Please design the lift-off cover over a floor robot's dust box. Origin: body centre on the floor, x rearward, z up, mm.

The panel around it is flat at z 56; its edge slopes from radius 102 there to 105 at z 51. The recess starts at x -39.2, is 159.4 wide with 16.7 corners, and ends at a rim of radius 106.6. Its deck is at z 51 and falls away at 6.5° behind x 72, so the cover can tip. The dust box reaches z 53.1 over x -33 to 18, y ±61.5, and y ±27.5 back to x 77. Hold it down at x 55 against 1.5 N of foam.

Four deck windows, 19 x 3.6 for the front pair and 10 x 3.6 for the rear, narrow to 7.3 x 2.35 at z 39 and have undersides to catch there: at x -38.85, y ±42, and at radius 105.15, ±45° from the rear.

It stays shut against 3 N, opens one-handed and carries 100 N. Yearly: 300,000.

The cover has to hold lightly and still carry a hand, so catches and supports are separate. It is one ABS moulding with a 1.8 mm top that continues the panel's slope, and 0.7 mm gaps at front and sides.

Four hooks, 1.1 thick and 6.5 wide, reach down to the windows. To pass a catch each bends 0.75 mm over about 13.3 mm, which takes some 1.6 N at 0.7% strain. With ramps at 30° to the pull, the four together let go at about 7 N. That is over twice the 3 N, and a thumb on the rear edge can still tip the cover. 

Ribs 3.2 deep stand on the deck on both sides of the box's tail and carry a hand there. Another behind the tail stiffens the place that the thumb presses. Shallow ribs end 0.3 above the box, which backs them, and one at x 55 reaches z 53.1 and holds its tail on the foam.

The model, in FreeCAD:

```python
"""Lid."""

import math

import FreeCAD as App
import Part
from FreeCAD import Vector

WALL = 1.8
RIB = 1.2
DRAFT, FINE = 1, 0.5  # degrees, on walls and on ribs and bores
SIDES = (-1, 1)
Z_DECK = 51
Z_TOP = 56
R_SKIRT = 115.5
R_TOP = 102
R_FOOT = 105
Z_UNDER_DECK = Z_DECK - WALL
Z_CEILING = Z_TOP - WALL
LID_X = -38.5
LID_W = 158
LID_R = 16
LID_SKIRT = 1.9
CATCH_Y, CATCH_ANGLE = 42, 45
CATCH_W, Z_CATCH, CATCH_RAMP, CATCH_NOSE = 6.5, 39, 30, 4  # ramp in degrees
KEEPER_GAP = 0.25
ARM = 1.1
BARB = 1
LID_RIB_PITCH, LID_PROP = 28, 5
BOX_X = -7.5
BOX_L = 51
TAIL_END = 77
TAIL_W = 55
Z_COVER = 53.1
FAN_X = 55
SEAL_D = 39
Z_AXIS = Vector(0, 0, 1)
LID_CATCHES = [App.Placement(Vector(LID_X - 0.1, s * CATCH_Y, 0), App.Rotation(Z_AXIS, 180)) for s in SIDES]
LID_CATCHES += [
    App.Placement(Vector(), App.Rotation(Z_AXIS, s * CATCH_ANGLE))
    * App.Placement(Vector(R_FOOT - 0.1, 0, 0), App.Rotation())
    for s in SIDES
]
PANEL_OUTSIDE = [(R_FOOT, Z_DECK), (R_TOP, Z_TOP, 2), (0, Z_TOP)]
PANEL_INSIDE = [(R_FOOT - 1, Z_UNDER_DECK), (R_TOP - 1, Z_CEILING, 0.9), (0, Z_CEILING)]


def outline(corners):
    """A face in the XZ plane through corners; a third number rounds that corner."""
    points = [Vector(c[0], 0, c[1]) for c in corners]
    bends = []
    for i, corner in enumerate(corners):
        p = points[i]
        if len(corner) == 3:
            radius = corner[2]
            a = (points[i - 1] - p).normalize()
            b = (points[(i + 1) % len(points)] - p).normalize()
            half = a.getAngle(b) / 2
            setback = radius / math.tan(half)
            middle = p + (a + b).normalize() * (radius / math.sin(half) - radius)
            bends.append([p + a * setback, middle, p + b * setback])
        else:
            bends.append([p])
    edges = []
    for i, bend in enumerate(bends):
        edges.append(Part.LineSegment(bends[i - 1][-1], bend[0]).toShape())
        if len(bend) == 3:
            edges.append(Part.Arc(*bend).toShape())
    return Part.Face(Part.Wire(edges))


def oblong(x0, x1, y0, y1, z, radius=0):
    """A rectangular wire at height z, with rounded corners if it has a radius."""
    if not radius:
        return Part.makePolygon([Vector(x0, y0, z), Vector(x1, y0, z), Vector(x1, y1, z), Vector(x0, y1, z), Vector(x0, y0, z)])
    r = radius
    return Part.Wire([
        Part.LineSegment(Vector(x0 + r, y0, z), Vector(x1 - r, y0, z)).toShape(),
        Part.makeCircle(r, Vector(x1 - r, y0 + r, z), Z_AXIS, 270, 360),
        Part.LineSegment(Vector(x1, y0 + r, z), Vector(x1, y1 - r, z)).toShape(),
        Part.makeCircle(r, Vector(x1 - r, y1 - r, z), Z_AXIS, 0, 90),
        Part.LineSegment(Vector(x1 - r, y1, z), Vector(x0 + r, y1, z)).toShape(),
        Part.makeCircle(r, Vector(x0 + r, y1 - r, z), Z_AXIS, 90, 180),
        Part.LineSegment(Vector(x0, y1 - r, z), Vector(x0, y0 + r, z)).toShape(),
        Part.makeCircle(r, Vector(x0 + r, y0 + r, z), Z_AXIS, 180, 270),
    ])


def block(x0, x1, y0, y1, z0, z1, draft=FINE, radius=0):
    """A block from z0 to z1. It narrows on the way by its draft, or widens if that is negative."""
    d = abs(z1 - z0) * math.tan(math.radians(draft))
    first = oblong(x0, x1, y0, y1, z0, radius)
    last = oblong(x0 + d, x1 - d, y0 + d, y1 - d, z1, radius - d if radius else 0)
    return Part.makeLoft([first, last], True, True)


def turned(profile):
    """Revolves a profile of (radius, z) about the z axis, with the seam on the -x side."""
    face = outline(profile).rotated(Vector(), Z_AXIS, 180)
    return face.revolve(Vector(), Z_AXIS, 360)


def across(profile, y0, y1):
    """Extrudes a profile of (x, z) from y0 to y1."""
    return outline(profile).translated(Vector(0, y0, 0)).extrude(Vector(0, y1 - y0, 0))


def lid_outline(z0, z1, grow=0):
    x0, y1 = LID_X - grow, LID_W / 2 + grow
    return block(x0, x0 + 2 * R_SKIRT, -y1, y1, z0, z1, -DRAFT, LID_R + grow)


def lid_room():
    room = turned([(0, Z_UNDER_DECK), *PANEL_INSIDE])
    room = room.common(lid_outline(Z_CEILING, Z_UNDER_DECK, -LID_SKIRT))
    # ribs, which also keep the dust box in its well
    z_rib = Z_COVER + 0.3
    ribs = []
    for i in range(4):
        x = LID_X + (i + 1) * LID_RIB_PITCH
        ribs.append(Part.makeBox(1, 2 * LID_W, Z_TOP - z_rib, Vector(x - 0.5, -LID_W, z_rib)))
    for i in range(-2, 3):
        y = i * LID_RIB_PITCH
        ribs.append(Part.makeBox(4 * LID_RIB_PITCH, 1, Z_TOP - z_rib, Vector(LID_X, y - 0.5, z_rib)))
    # a rib that holds the box's tail down on the fan's seal
    ribs.append(Part.makeBox(1, SEAL_D, Z_TOP - Z_COVER, Vector(FAN_X - 0.5, -SEAL_D / 2, Z_COVER)))
    # deep ribs that stand on the deck beside the dust box, and carry a hand's weight
    x = BOX_X + BOX_L / 2 + LID_PROP
    for s in SIDES:
        y = s * (TAIL_W / 2 + LID_PROP)
        ribs.append(block(x - RIB / 2, x + R_SKIRT, y - RIB / 2, y + RIB / 2, Z_DECK, Z_TOP, -FINE))
    # a deep rib behind the box's tail, where a thumb tips the lid
    x, y = TAIL_END + LID_PROP, TAIL_W / 2 + LID_PROP
    ribs.append(block(x - RIB / 2, x + RIB / 2, -y, y, Z_DECK, Z_TOP, -FINE))
    return room.cut(ribs)


def lid_hook():
    """A detent hook with a pointed tip. Its face lies on x = 0, and its ramp passes just under the keeper's edge."""
    lean = (Z_DECK - Z_CATCH) * math.tan(math.radians(FINE))
    slope = 1 / math.tan(math.radians(CATCH_RAMP))
    tip = Z_CATCH - CATCH_NOSE
    z_foot, z_crest = (Z_CATCH - 0.03 - (x - KEEPER_GAP) * slope for x in (lean, BARB))
    side = [(CATCH_W / 2, Z_DECK), (CATCH_W / 2 - lean, z_crest), (CATCH_W / 2 - 1.5, tip)]
    arm = across([
        (0, Z_DECK),
        (lean, z_foot),
        (BARB, z_crest),
        (BARB, z_crest - 0.3),
        (-lean, tip),
        (3 * lean - ARM, tip),
        (lean - ARM, z_crest),
        (-ARM, Z_DECK),
    ], -CATCH_W, CATCH_W)
    front = across(side + [(-y, z) for y, z in reversed(side)], -CATCH_W, CATCH_W)
    return arm.common(front.rotated(Vector(), Z_AXIS, 90))


lid = turned([(0, Z_DECK), *PANEL_OUTSIDE])
lid = lid.common(lid_outline(Z_TOP, Z_DECK))
lid = lid.cut(lid_room())
hook = lid_hook()
lid = lid.fuse([hook.transformed(place.toMatrix()) for place in LID_CATCHES])

result = lid.removeSplitter()
Part.show(result)
```
